A glossy black sheet covers the control area of an outdoor payment kiosk and frames every unit the driver uses. It is mounted on a flat steel front and should finish flush with the screen, 5 mm ahead of the steel.

Positions are x/z from mid-width and floor, in mm.

- Screen −70/1060, 217×136. Scanner 140/1082, 60×66. Card mouth 140/1017, 66×17. Coin unit 140/880, 62×110. Note unit 30/848, 114×50.
- Tray opening −130/865, 120×78, 6 mm corners.
- Camera window −109/1213, Ø69. Sensor window −35/1195, oval, 42×51.
- Button heads Ø22: 127/1211 and −87/957. Microphone Ø4: 157/1211.
- Loudspeaker 78/1211, Ø60: sound passes, fingers do not.
- Room: 430 wide, below z = 1278.
- Fitted at 20 °C; the surface runs from 0 to 75 °C in sun and rain.
- Yearly need: 150.

Black acrylic, 3 mm thick, gives the gloss without paint and is laser-cut in one pass. With 2 mm foam tape behind it, the face comes 5 mm ahead of the steel.

The sheet is 400 × 628 mm with 20 mm corners, centred at z = 951, and surrounds all the units. Heat decides the gaps. Acrylic grows about 58 × 10⁻⁶ per kelvin more than steel. The upper button's near edge is 278 mm from the centre, so 55 K moves the sheet 0.89 mm toward it. Windows and buttons therefore get 1.2 mm all round. The rectangular units are nearer the centre, within 180 mm along either axis, where growth is under 0.6 mm, and 1 mm is enough.

Their corners have a 1.5 mm radius, because a sharp inside corner starts cracks in acrylic. Over the loudspeaker, 3 mm holes at 5.5 mm pitch let sound out and keep fingers off the cone.

The model, in FreeCAD:

```python
"""Fascia."""

import math

import FreeCAD as App
import Part
from FreeCAD import Vector

FASCIA, FASCIA_Z, FASCIA_T, PLAY = (400, 628, 20), 951, 3, 1
GROWTH = 1.2
SCREEN_AT, SCREEN = (-70, 1060), (217, 136)
CAMERA_AT, CAMERA_D = (-109, 1213), 69
SENSOR_AT, SENSOR = (-35, 1195), (42, 51)
SPEAKER_AT, GRILLE_D, GRILLE_HOLE, GRILLE_PITCH = (78, 1211), 60, 3, 5.5
HELP_AT = (127, 1211)
CANCEL_AT = (-87, 957)
BUTTON_D = 22
MIC_AT, MIC_HOLE = (157, 1211), 4
COLUMN = 140  # scanner, card slot and coin inlet stand in line
SCANNER_AT, SCANNER = (COLUMN, 1082), (60, 66)
READER_AT, READER = (COLUMN, 1017), (66, 17)
COIN_AT, COIN = (COLUMN, 880), (62, 110)
NOTE_AT, NOTE = (30, 848), (114, 50)
TRAY_AT, TRAY = (-130, 865), (120, 78)


def rounded_plate(at, width, height, radius):
    plate = Part.makeBox(width, height, FASCIA_T, Vector(at[0] - width / 2, at[1] - height / 2, 0))
    upright = [e for e in plate.Edges if e.BoundBox.ZLength > FASCIA_T / 2]
    return plate.makeFillet(radius, upright)


def disc(at, diameter):
    return Part.makeCylinder(diameter / 2, FASCIA_T, Vector(at[0], at[1], 0))


def upright_slot(at, width, height):
    x, y = at
    r = width / 2
    h = height / 2 - r
    outline = [
        Part.LineSegment(Vector(x + r, y - h, 0), Vector(x + r, y + h, 0)),
        Part.Arc(Vector(x + r, y + h, 0), Vector(x, y + h + r, 0), Vector(x - r, y + h, 0)),
        Part.LineSegment(Vector(x - r, y + h, 0), Vector(x - r, y - h, 0)),
        Part.Arc(Vector(x - r, y - h, 0), Vector(x, y - h - r, 0), Vector(x + r, y - h, 0)),
    ]
    wire = Part.Wire([curve.toShape() for curve in outline])
    return Part.Face(wire).extrude(Vector(0, 0, FASCIA_T))


def openings():
    """The openings for screen, bezels, tray and microphone."""
    bezels = [(SCANNER_AT, SCANNER), (READER_AT, READER), (COIN_AT, COIN), (NOTE_AT, NOTE)]
    cuts = [rounded_plate(TRAY_AT, *TRAY, 6)]
    for at, (width, height) in [(SCREEN_AT, SCREEN), *bezels]:
        cuts.append(rounded_plate(at, width + 2 * PLAY, height + 2 * PLAY, 1.5))
    cuts.append(disc(MIC_AT, MIC_HOLE))
    return cuts


# staggered rows of grille holes, each row shifted a quarter pitch off the middle
field = [
    (GRILLE_PITCH * (i + (0.25 if row % 2 == 0 else -0.25)), GRILLE_PITCH * math.sqrt(3) / 2 * row)
    for row in range(-6, 7)
    for i in range(-6, 7)
]
grille = [(SPEAKER_AT[0] + x, SPEAKER_AT[1] + y) for x, y in field if math.hypot(x, y) < (GRILLE_D - GRILLE_HOLE) / 2]

# Origin on the floor at mid-width. The sheet is drawn flat: y is the brief's height z, and z here points toward the driver.
cuts = openings()
cuts.append(disc(CAMERA_AT, CAMERA_D + 2 * GROWTH))
cuts.append(upright_slot(SENSOR_AT, SENSOR[0] + 2 * GROWTH, SENSOR[1] + 2 * GROWTH))
cuts += [disc(at, BUTTON_D + 2 * GROWTH) for at in (HELP_AT, CANCEL_AT)]
cuts += [disc(at, GRILLE_HOLE) for at in grille]
fascia = rounded_plate((0, FASCIA_Z), *FASCIA).cut(cuts)

result = fascia
Part.show(result)
```
